- Snaps over a row of four punched-down wires on a network socket and keeps them in their slots. Fitted by hand on site, and removable with a fingernail.
- Datum: middle of the row, at the tips of its posts; depths run down from the tips, in mm.
- Row: 15.2 long, 4.2 thick, sides widening by 0.5 degrees downward. It stands on a plinth 15.6 long, whose top is at 6.0.
- Wire slots: 0.8 wide, at ±1.9 and ±5.1, floor at 4.5. A metal fork, 0.5 thick, stands across the middle of each, its tip at 2.2.
- Wires: up to 1.45 over the insulation.
- On each end of the row: a round bump, radius 0.45, 1.8 long, centred at depth 4.5, and a barb 0.15 proud, 2.8 long, at 1.8.
- Room: 20 wide, 4.8 above the tips.
- Load: 25 N of cable pull, lifting the cap.
- V-0, -10 to 60 °C. Two per socket, 2,000,000 a year.

The cap has to flex over the bumps and come off again, so I mould it in PA6, V-0, with walls of 0.6 to 0.9.

Eight blades, 0.6 thick, enter the slots, one on each side of every fork, and stop 2.2 above the floor, at depth 2.3 (`wire_y = 22.9`). The skirts end there too. A 1.45 wire needs that room: the slot squeezes it to 0.8 wide, and it stands up to 2.2 tall. Under blades 1.0 longer, its section of 1.65 mm² would meet only 0.8 × 1.2 = 0.96 mm², and the cap might not close. A 1.0 wire can rise by about 1 before a blade stops it, so its contact is to be tested under the cable's pull. The blades start 0.5 from the middle, clear of the fork, and join a skirt along each side that stiffens them.

A loop at each end carries a tooth with a 32 degree ramp. It rides out 0.5 over the bump and locks beneath it. With 5.15 of leg, 0.9 thick at its root, the strain is 1.5 × 0.9 × 0.5 / 5.15² = 2.5%. The eyelet above each tooth takes bump and barb. It also runs up through the top plate, so the mould forms the tooth's locking face without a slide.

I estimate 12 N a tooth, 24 N in all: just short of the 25 asked, and to be tested.

The part in CadQuery (millimetres):

```python
"""Stuffer cap. A channel over a row of posts about z = 0; a blade on each side of each fork holds the wire down, and two loops catch the bumps.

y runs up the posts, whose tips lie at y = 25.2: a depth in the brief is 25.2 - y.
"""

import cadquery as cq
from math import radians, tan

draft, shut_off = 0.5, 3  # degrees: on moulded walls, and where the halves of a mould pass each other
gap = 0.1
play = 0.2
edge_r = 0.25
plinth_y = 19.2
tower_w = 15.2
tower_h = 4.2
point_y = 25.2
slot_x = (-5.1, -1.9, 1.9, 5.1)
bump_y = 20.7
bump_r = 0.45
barb_h = 0.15
idc_t = 0.5
cap_t, skirt_w, loop_w, eyelet_w, stuffer_t, stuffer_w, wire_y = 0.8, 13, 5, 2.6, 0.6, 1.8, 22.9  # blades and skirts end at wire_y, over a 1.45 wire that the slot squeezes to 2.2 tall
cap_y, loop_x, skirt_z = point_y + gap, (tower_w + cap_t) / 2 + barb_h, (tower_h + cap_t) / 2 + barb_h
cap_w, cap_h = 2 * loop_x + cap_t + play, 2 * skirt_z + cap_t + play
loop_y, tooth_y, tooth_x, tooth_w = plinth_y - gap, bump_y - bump_r - gap, loop_x - cap_t / 2 - play, 2.2  # a ramped tooth in each loop rides over the bump and locks at its foot


def grow(length, angle=draft):
    return length * tan(radians(angle))


def drafted(w, h, small_y, big_y, places=((0, 0),), r=0, angle=draft):
    """Prisms of w x h at small_y, which widen toward big_y; places are (x, z)."""
    length = abs(big_y - small_y)
    inset = 2 * grow(length, angle) - 2 * r
    end = (
        cq.Workplane(cq.Plane((0, big_y, 0), (1, 0, 0), (0, small_y - big_y, 0)))
        .pushPoints(places)
        .rect(w + inset, h + inset)
    )
    if r:
        end = end.offset2D(r)
    return end.extrude(length, taper=angle)


def cap_eyelets():
    return drafted(cap_t + 2 * play, eyelet_w, tooth_y, cap_y + cap_t, [(-loop_x, 0), (loop_x, 0)], angle=shut_off)


cap = (
    drafted(cap_w, cap_h, cap_y + cap_t, cap_y, r=edge_r)
    .union(drafted(skirt_w, cap_t, wire_y, cap_y, [(0, -skirt_z), (0, skirt_z)]))
    .union(drafted(stuffer_t, stuffer_w, wire_y, cap_y, [(x, s * (idc_t + stuffer_w / 2)) for x in slot_x for s in (-1, 1)]))
    .union(drafted(cap_t, loop_w, loop_y, cap_y, [(-loop_x, 0), (loop_x, 0)]))
)

# A bar between the loops, which is cut back to their teeth and ramps
cap = cap.union(drafted(2 * loop_x, tooth_w, loop_y, tooth_y))
between_teeth = (
    cq.Workplane("XY")
    .polyline([
        (-loop_x, loop_y), (loop_x, loop_y),
        (tooth_x, tooth_y - gap), (tooth_x, tooth_y),
        (-tooth_x, tooth_y), (-tooth_x, tooth_y - gap),
    ])
    .close()
    .extrude(loop_w, both=True)
)
cap = cap.cut(between_teeth).cut(cap_eyelets())

result = cap
```
